- Rotating deck of a desktop robot arm. Datum: turning axis, heights from the desk, x forward.
- Runs between two rows of twenty-four 4 mm balls on a 112 mm circle, centres at heights 8 and 14. The fixed races facing it are right-angled grooves. Room: 120 mm bore; outside radius 51, nothing above 13.4.
- Base servo, shaft down on the axis: tabs bear at height 20; case 40.5 × 20, centred at x = −10; tab holes 48 × 10 for 2.9 mm screws; a rib 53 × 1.5 × 1.8 under the tabs.
- Two uprights, feet 29 × 9 at height 12, centred at y = −35.5 and +34.5, screwed from below at x = ±10.5 (2.9 mm). Screw heads may hang 3.4 below height 9, between radii 32 and 41.
- Three bench screws in the fixed base, radius 44.5, at 80°, 160° and 240° from x; head and driver need 8 mm, from above. Travel ±90°.
- Tilting moment 0.54 N m held, 1.08 peak. Indoors. 50 a year.

The deck has to carry tilt on balls and hold a servo and two uprights in one piece. I print it solid in PETG, lower race on the bed; the grooves' 45° flanks need no support. At 1.08 N m the worst ball sees about 4 × 1.08 / (24 × 0.112) = 1.6 N, so plastic races will do.

The disc is 119 mm across, 0.5 mm clear of its bore all round, and 4 mm thick. Each groove is 1.2 mm deep, which leaves 1.6 mm between them. A 56 × 25 mm block rises to height 20 for the servo. Its window is 40.9 × 20.4 mm, with notches for the rib, and its thick ends take screw pilots 8.5 mm deep.

The uprights stand in pockets 1 mm deep with 0.2 mm of room, so the screws don't have to locate them. One 8 mm hole, over the middle bench screw, reaches all three: the deck turns 80° either way to the outer two.

The part in build123d (millimetres):

```python
"""Turntable. A disc with a ball race in each face, a seat for the base servo and pockets for the cheeks."""

import math
from build123d import *

EDGE = 0.4
LEAD_IN = 0.5
FIT = 0.2
LARGE_CLEAR, LARGE_PILOT = 3.2, 2.3  # ST2.9 thread-forming screws
BEARING_W = 4
SEAT_PILOT_L = 8.5
STD_L = 40.5
STD_W = 20
STD_SHAFT = 10
STD_HORN = 14
STD_HOLES = [(-STD_SHAFT + x, y) for x in (24, -24) for y in (5, -5)]  # standard servo pattern, 48 x 10
RIB_L, RIB_W, RIB_H = 53, 1.5, 1.8  # the rib along the servo's tabs
CROSS_T = 2.5
FLOOR_Z = 5.6
BALL_D = 4
BALL_R = 56
GROOVE_H = 1.2
RACE_GAP = 2
FIXING_R = 44.5
FIXING_MID = 160
DRIVER_D = 8
SPLINE_FLOAT = 0.4  # the base servo's spline slides in its horn, so that the balls carry the weight and the tilt
TABLE_R, TABLE_Z, TABLE_T, SEAT_L, SEAT_W = 59.5, 9, 4, 56, 25
TABLE_TOP, SEAT_Z = TABLE_Z + TABLE_T, FLOOR_Z + STD_HORN + SPLINE_FLOAT
CHEEK_W = 29
CHEEK_T = 9
CHEEK_SCREW_X = 10.5
CHEEK_POCKET = 1
ARM_IN = 23.5
ARM_T = 5
ARM_OUT = ARM_IN + ARM_T
HORN_Y = ARM_OUT - CROSS_T
SPACER_L = 2.5
SERVO_CHEEK_Y, PIVOT_CHEEK_Y = -HORN_Y - STD_HORN, ARM_IN + BEARING_W + SPACER_L
Z = Vector(0, 0, 1)
ON_BED = (Align.CENTER, Align.CENTER, Align.MIN)
SIDES = (-1, 1)


def polar(radius, angle):
    return radius * math.cos(math.radians(angle)), radius * math.sin(math.radians(angle))


def cut_holes(holes):
    """Bores each (mouth, direction, diameter, depth) into the piece that is being built."""
    for mouth, way, d, depth in holes:
        with Locations(Plane(origin=mouth, z_dir=way)):
            Cylinder(d / 2, depth, align=ON_BED, mode=Mode.SUBTRACT)


def through(points, d, thickness, z=0):
    """Holes down through a plate that lies on z."""
    return [((x, y, z + thickness), -Z, d, thickness) for x, y in points]


def break_edges(part, axis=Axis.Z):
    """Chamfers the outlines of a plate's two faces."""
    faces = part.faces().filter_by(axis).sort_by(axis)
    chamfer([edge for face in (faces[0], faces[-1]) for edge in face.outer_wire().edges()], EDGE)


def cut_pocket(outline, depth, lead_in=LEAD_IN):
    """Sinks an outline into the face that it lies on, with a lead-in round its mouth."""
    face = outline.faces()[0]
    inward = -face.normal_at()
    extrude(face, depth, dir=inward, mode=Mode.SUBTRACT)
    mouth = Face(face.outer_wire().offset_2d(lead_in, kind=Kind.INTERSECTION))
    loft([mouth, face.translate(inward * lead_in)], ruled=True, mode=Mode.SUBTRACT)


def cut_standard_seat(plane, depth):
    """A window for a standard servo, with a notch at each end for the rib on its tabs."""
    with BuildSketch(plane) as window:
        with Locations((-STD_SHAFT, 0)):
            Rectangle(STD_L + 2 * FIT, STD_W + 2 * FIT)
    cut_pocket(window.sketch, depth)
    with Locations(plane.location * Pos(-STD_SHAFT, 0, 0)):
        Box(RIB_L + 2 * FIT, RIB_W + 2 * FIT, 2 * (RIB_H + FIT), mode=Mode.SUBTRACT)


def groove_section(face_z, way):
    """A right-angled ball groove in the face at that height, sunk up or down."""
    half = BALL_D / math.sqrt(2) - RACE_GAP / 2
    floor_z = face_z + way * GROOVE_H
    with BuildSketch(Plane.XZ) as groove:
        Polygon((BALL_R - half, face_z), (BALL_R + half, face_z), (BALL_R + half - GROOVE_H, floor_z), (BALL_R - half + GROOVE_H, floor_z), align=None)
    return groove.sketch


CHEEK_MIDS = (SERVO_CHEEK_Y + CHEEK_T / 2, PIVOT_CHEEK_Y + CHEEK_T / 2)
CHEEK_SCREWS = [(side * CHEEK_SCREW_X, y) for y in CHEEK_MIDS for side in SIDES]
TURNTABLE_PILOTS = [((x, y, SEAT_Z), -Z, LARGE_PILOT, SEAT_PILOT_L) for x, y in STD_HOLES]

with BuildPart() as table:
    with Locations((0, 0, TABLE_Z)):
        Cylinder(TABLE_R, TABLE_T, align=ON_BED)
    break_edges(table)
    revolve(groove_section(TABLE_Z, 1), Axis.Z, mode=Mode.SUBTRACT)
    revolve(groove_section(TABLE_TOP, -1), Axis.Z, mode=Mode.SUBTRACT)
    with BuildSketch(Plane.XY.offset(TABLE_TOP)):
        with Locations((-STD_SHAFT, 0)):
            RectangleRounded(SEAT_L, SEAT_W, 1)
    extrude(amount=SEAT_Z - TABLE_TOP)
    cut_standard_seat(Plane.XY.offset(SEAT_Z), SEAT_Z - TABLE_Z)
    for y in CHEEK_MIDS:
        with BuildSketch(Plane(origin=(0, y, TABLE_TOP)), mode=Mode.PRIVATE) as pocket:
            Rectangle(CHEEK_W + FIT, CHEEK_T + FIT)
        cut_pocket(pocket.sketch, CHEEK_POCKET)
    cut_holes(through(CHEEK_SCREWS, LARGE_CLEAR, TABLE_T, TABLE_Z) + through([polar(FIXING_R, FIXING_MID)], DRIVER_D, TABLE_T, TABLE_Z) + TURNTABLE_PILOTS)

result = table.part
```
